Air pumped by a press's ram must be kept from blowing dust into the bearing at the mouth of its hollow rotor. The ring for this stays fixed in a flange, and 400 are needed a year. From the flange's inner shoulder, going forward on the axis, the flange's bore is 56 mm as far as 8.8, then 60.4 mm. The rotor's mouth, 49.5 mm outside and 44 inside, reaches 4.2 mm past the shoulder and turns at up to 3,600 rpm without touching. The 40 mm ram slides through the middle, and its 43 mm collar passes too at the end of the stroke. A loose steel washer's skirt begins at 11.2. No force acts on the ring beyond that washer's nudge.

A rubbing lip on a 50 mm rotor at 3,600 rpm would heat and wear, so this seal is a gap with corners. The ring wraps the rotor's mouth with 0.5 mm of air around it and 0.5 mm ahead of it. Air from the ram has to turn outward and back before it reaches the bearing. A groove of 53 mm, 1.5 mm wide, opens a chamber along that path.

Ahead of the rotor the bore drops to 44 mm, in line with the rotor's own, which lets the 43 mm collar through with 0.5 mm each side.

With no load to carry, it is turned from 6061-T6 tube, the flange's own metal, so the press fit of 0.08 mm doesn't loosen when both warm. A 60 mm rim, 2 mm thick, stops it at the right depth. It ends at 10.8, leaving the washer 0.4 mm.

The model, in CadQuery:

```python
"""Labyrinth ring."""

import cadquery as cq

EDGE = 0.5  # usual chamfer and lead-in
MAZE_PRESS = 0.08
TUBE_BORE = 44
TUBE_MOUTH_D = 49.5
MAZE_D, MAZE_RIM_D, MAZE_RIM_T, MAZE_L, MAZE_LAP, MAZE_GAP = 56, 60, 2, 10.8, 4.2, 0.5
MAZE_GROOVE = (TUBE_MOUTH_D + 3.5, 1.5, 3)


def disc(d, start, end):
    """A round disc between two heights."""
    return cq.Workplane("XY", origin=(0, 0, start)).circle(d / 2).extrude(end - start)


body = disc(MAZE_D + MAZE_PRESS, 0, MAZE_L - MAZE_RIM_T).faces("<Z").edges().chamfer(EDGE)
rim = disc(MAZE_RIM_D, MAZE_L - MAZE_RIM_T, MAZE_L).edges("%CIRCLE").chamfer(EDGE)

ring = (
    body.union(rim)
    .cut(disc(TUBE_BORE, 0, MAZE_L))
    .cut(disc(TUBE_MOUTH_D + 2 * MAZE_GAP, 0, MAZE_LAP + MAZE_GAP))
)
ring = ring.edges(cq.selectors.RadiusNthSelector(0)).chamfer(EDGE)
ring = ring.faces("<Z").edges(cq.selectors.RadiusNthSelector(0)).chamfer(0.3)
ring = ring.cut(disc(*MAZE_GROOVE))

result = ring
```
